In a glove that closes the fingers by cords, this piece turns a cord out through the leather on a digit's palm side. Take the middle of a 5 mm hole in the 0.8 mm leather as datum. The 1.2 mm cord, up to 1.8 mm thick at its splice, arrives from the hand's side, parallel to the leather and 2.6 mm inside its inner face. As the digit bends, the cord comes in aslant from the leather's side, in a grip by 33° on the thumb and 54° on a finger, and in a fist by about 88° on a finger. It must leave square through the hole and end no more than 1 mm outside the leather, where it enters a loop round the digit. The loop lies in a grooved hoop, whose two ends butt on the piece outside the leather, each with up to half the cord's pull, so that the loop can't tighten on the digit. The cord pulls with up to 143 N, on the thumb, but hardly slides here. A 5 mm wide band runs round the outside, its near edge 2.5 mm behind the datum. Between leather and finger there is room for 5 mm of height, 14 mm of width, 9.5 mm behind the datum, up to the bent digit's crook, and 5 mm ahead. One hundred are needed a year.

A right-angle turn at 143 N presses on the piece with 143 × √2 = 202 N, outward and back toward the hand. With the thumb bent in a grip the turn grows to 123° and the force to 2 × 143 × sin 61.5° = 251 N, most of it outward. The body, 13 × 11 mm and 4.3 mm high, spreads the outward part over the leather. A 5 mm collar goes through the hole and bears on the band's edge, so the hole's own edge isn't torn. It also keeps the hoop's ends apart.

The 2 mm bore passes the splice and bends at R3.5 along its middle. The taut cord lies on the inside of the bend, at R2.5, about twice its diameter. A curved bore can't be drilled, so the piece is printed in PA12. Nylon will do, since the cord hardly slides. The entry is flared at R2 and the exit at 0.8 mm, so in a grip the cord meets no sharp edge in line with its pull. In a fist a finger's cord does: the bore's middle lies only 2.6 mm from the leather, so the flare breaks off there after 78° of its quarter turn, and the cord bends on over that edge. The entry's flare must come down to R1.6, which with the bore's 1 mm radius just fits in the 2.6 mm and turns the full 90°. The side toward the leather is rounded to follow the digit. Four 1.5 mm holes take the stitches, 1.9 mm clear of the bore.

The model, in OpenSCAD:

```openscad
// Tendon eyelet. It turns the tendon out to the loop round the digit, where it no longer slides. It lies on the leather's inner face at z = 0,
// the finger toward +z and the hand toward -x, with the hole's middle at x = y = 0. It is sewn through four holes,
// and its collar stands through the leather between the hoop's ends, against the band's edge.

$fn = 96;
eps = 0.01;

GUIDE_BORE = 2;
// the body's width and height, its round toward the leather, and the rounds of its corners
SHOE_W = 11;
SHOE_T = 4.3;
SHOE_BACK_R = 9;
SHOE_CORNER = 1;
SHOE_AXIS = 2.6;
SHOE_MOUTH_R = 2;
// from the hole's middle; collar, the bore's bend, its outer mouth
EYELET_X = [-9.5, 3.5];
EYELET_D = 5;
EYELET_BEND = 3.5;
EYELET_LIP = 0.8;
EYELET_HOLE_D = 1.5;
EYELET_HOLES = [for (x = [-4, 1.5], y = [-3.7, 3.7]) [x, y]];

// Round toward the leather, flat toward the finger.
module shoe_outline() {
    offset(r = SHOE_CORNER) offset(delta = -SHOE_CORNER)
        intersection() {
            translate([0, SHOE_BACK_R]) circle(SHOE_BACK_R, $fn = 192);
            translate([-SHOE_W / 2, 0]) square([SHOE_W, SHOE_T]);
        }
}

// The fully rounded mouth of a tendon's bore, which opens toward +z at z = 0.
module trumpet(radius) {
    rotate_extrude()
        difference() {
            translate([0, -radius]) square([GUIDE_BORE / 2 + radius, radius + eps]);
            translate([GUIDE_BORE / 2 + radius, -radius]) circle(radius);
        }
}

EYELET_OUT = EYELET_BEND + EYELET_LIP - SHOE_AXIS;

start = EYELET_X[0];
end = EYELET_X[1];

// In from the hand, round the bend and out through the collar.
module bore() {
    translate([start - eps, 0, SHOE_AXIS]) rotate([0, 90, 0])
        cylinder(d = GUIDE_BORE, h = -EYELET_BEND - start + 2 * eps);
    translate([-EYELET_BEND, 0, SHOE_AXIS - EYELET_BEND]) rotate([90, 0, 0])
        rotate_extrude(angle = 90)
            translate([EYELET_BEND, 0]) circle(d = GUIDE_BORE);
    translate([0, 0, -EYELET_OUT - eps])
        cylinder(d = GUIDE_BORE, h = EYELET_LIP + 2 * eps);
}

difference() {
    union() {
        translate([start, 0, 0]) rotate([90, 0, 90])
            linear_extrude(end - start) shoe_outline();
        translate([0, 0, -EYELET_OUT])
            cylinder(d = EYELET_D, h = EYELET_OUT + SHOE_AXIS);
    }
    bore();
    translate([start, 0, SHOE_AXIS]) rotate([0, -90, 0]) trumpet(SHOE_MOUTH_R);
    translate([0, 0, -EYELET_OUT]) rotate([180, 0, 0]) trumpet(EYELET_LIP);
    for (hole = EYELET_HOLES)
        translate([hole[0], hole[1], -eps])
            cylinder(d = EYELET_HOLE_D, h = SHOE_T + 2 * eps);
}
```
